A flat slider in a toy gripper must not lift out of its frame. This piece covers its edge from the front, on one side. Datum: the centre of the key that carries the piece; x along the slider's travel toward the jaws, y outward from the slider.

- Key: a tongue 15.5 x 2 to 2.05 mm, long side along x, which stands 5 mm above two shoulders. The piece is pushed on by hand, with at most 50 N, and must stay on without glue.
- The shoulders hold it 0.2 to 0.3 mm clear of the slider.
- The slider's edge runs at y = -5.25, and its finger opening starts at y = -13.25.
- The slider reaches from x = -25.5 to 31 with the jaws open, and from -44.7 to 11.8 with them shut.
- A jaw in the same layer comes back to x = 30.
- A rubber band runs past on the outer side, in the same layer. Its near side comes in to y = 3.8 with the jaws shut, and lies further out with them open.
- Classroom use. Two in each gripper, 40,000 a year.

The plate has to cover the slider's edge over the whole stroke without getting in the fingers' way. It is a rounded rectangle of 2 mm plywood, 39 x 14.5 mm, cut by laser.

Its slot sits 3.5 mm off the middle, so the wide side lies over the slider. The plate reaches in to y = -10.75. That overlaps the slider by 5.5 mm and stops 2.5 mm short of the finger opening. Outward it ends at y = 3.75, which only just clears the rubber band, so it must not grow on that side. Along x it spans ±19.5 mm, clear of the jaw. The slider stays covered over all 39 mm with the jaws open, and over 31 mm with them shut.

The slot is 15.42 x 1.96 mm, so it grips the tongue by 0.08 mm along its length and 0.04 to 0.09 mm across. The plate seats on the shoulders, with 2 mm of wood over the 5 mm tongue. Corner radii of 3 mm keep it smooth to the hand.

The model, in OpenSCAD:

```openscad
// Guide plate. In front: pressed onto the key's tongue, down to its shoulders.

$fn = 96;

SHEET = 2;
PRESS = 0.08;  // interference between cut edges, which holds whatever the sheet's thickness
PINCH = 0.04;  // interference across a sheet
GUIDE_L = 39;
GUIDE_W = 14.5;
GUIDE_R = 3;
KEY_OFFSET = 3.5;  // from a plate's middle to its slot
TONGUE_L = 15.5;

// The origin lies in its slot; the wide side overlaps the slider.
module guide_plate_sketch(slot_l, slot_w) {
    difference() {
        translate([0, -KEY_OFFSET])
            offset(r = GUIDE_R)
                square([GUIDE_L - 2 * GUIDE_R, GUIDE_W - 2 * GUIDE_R], center = true);
        square([slot_l, slot_w], center = true);
    }
}

linear_extrude(height = SHEET)
    guide_plate_sketch(TONGUE_L - PRESS, SHEET - PINCH);
```
